Three joints of a robot arm use motors of the same diameter, and each motor needs a rear cover that carries the shaft's rear bearing and the brake; that makes 900 a year. The motor housing is 127 mm outside with a 115 mm bore, and has six M3 threads on a 121 mm circle, the first at 30°. From its rear face, the 40 x 52 x 7 mm bearing reaches 3 mm inward and 4 mm outward. It must slide as the shaft warms, against a wave spring of 80 N at 2 mm height behind it. The shaft goes on through at 38 mm. A 104 mm brake of up to 9 N m bolts on behind with three M4 screws on a 90 mm circle at 30°, 150° and 270°, all angles seen from behind. Motor leads leave in a 10 mm sleeve at 180°, 50 mm from the axis, where the brake has a notch for them, and an M3 earth screw belongs beside them.

One bearing of the shaft is fixed elsewhere, so this one has to float. Its seat is 52.02 mm, 0.02 larger than the ring, and 9 mm deep: 7 for the bearing and 2 for the spring. Behind the spring a 1.5 mm lip takes its 80 N and leaves a 46 mm hole round the 38 mm shaft.

A spigot of 114.9 mm, 3 mm long, centres the shield in the housing. Bearing seat and spigot are round and must run true to each other, so the part is turned from hollow 6061 bar and then drilled.

The disc is 7.5 mm thick at the rim and 10.5 with its spigot. The M4 brake threads use the full 10.5 mm. The brake's torque is only 9 / 0.045 / 3 = 67 N a screw.

An 11 mm hole passes the lead sleeve between two rim screws. The M3 earth thread sits close beside it, so the earth wire runs with the leads. The rim is 126.8 mm, just inside the housing's outside.

The model, in FreeCAD:

```python
"""End shield large."""

import math
import FreeCAD as App
import Part
from FreeCAD import Vector

FIT = 0.1  # play of a pilot, taken off the spigot
SLIP = 0.02  # play of a floating bearing ring
LEAD = 0.5  # lead-in chamfer
CLEAR = {3: 3.4, 4: 4.5, 5: 5.5, 6: 6.6, 8: 9, 10: 11, 12: 13.5}

WAVE_SPRING = (0.5, 2, 3.2)  # strip, working height, free height
SHIELD_BACK = WAVE_SPRING[1] + 1.5  # of the end shield, behind the bearing
BRAKE_ANGLES = (30, 150, 270)

# A motor frame: what all drives on one motor diameter share.
housing_d = 127
stator_d = 115
bearing = (40, 52, 7)  # bore, outside, width
spigot = 3  # of the end shield
shield_pcd = 121
shield_screws = 6
brake = (104, 22, 74, 90, 4)  # outside, length, disc, screw circle, screw
sleeve = (50, 10)  # over the stator's leads: radius of its place, diameter

shield_back = spigot - bearing[2] - SHIELD_BACK


def turned(points):
    """A round body about Z, from (radius, z)."""
    corners = [Vector(r, 0, z) for r, z in points]
    face = Part.Face(Part.makePolygon(corners + corners[:1]))
    return face.revolve(Vector(0, 0, 0), Vector(0, 0, 1), 360)


def circle_of(count, d, first=0):
    return on_circle([first + k * 360 / count for k in range(count)], d)


def on_circle(angles, d):
    return [(d / 2 * math.cos(math.radians(a)), d / 2 * math.sin(math.radians(a))) for a in angles]


def drill(spots, d, depth):
    """Cutters for like through holes, seen from the back of the shield."""
    over = 0.5
    return [Part.makeCylinder(d / 2, depth + 2 * over, Vector(u, -v, shield_back - over)) for u, v in spots]


def shield_section():
    """z = 0 lies on the end of the motor housing. The rear bearing floats in it, on a wave spring."""
    floor = shield_back + SHIELD_BACK - WAVE_SPRING[1]
    seat, pilot, outer = (bearing[1] + SLIP) / 2, (stator_d - FIT) / 2, housing_d / 2 - 0.1
    return [
        (seat, spigot - LEAD),
        (seat + LEAD, spigot),
        (pilot - LEAD, spigot),
        (pilot, spigot - LEAD),
        (pilot, 0),
        (outer, 0),
        (outer, shield_back + LEAD),
        (outer - LEAD, shield_back),
        (seat - 3, shield_back),
        (seat - 3, floor),
        (seat, floor),
    ]


def earth_spot():
    """On the end shield's rim, beside the stator's leads."""
    x = sleeve[0] + sleeve[1] / 2 + 2.5
    return -x, round(math.sqrt((housing_d / 2 - 3.2) ** 2 - x * x))


def shield_holes():
    whole = bearing[2] + SHIELD_BACK
    screws = drill(circle_of(shield_screws, shield_pcd, 180 / shield_screws), CLEAR[3], whole - spigot)
    brake_screws = drill(on_circle(BRAKE_ANGLES, brake[3]), brake[4], whole)
    motor_lead = drill([(-sleeve[0], 0)], sleeve[1] + 1, whole)
    earth = drill([earth_spot()], 3, whole - spigot)
    return screws + brake_screws + motor_lead + earth


result = turned(shield_section()).cut(Part.makeCompound(shield_holes()))
Part.show(result)
```
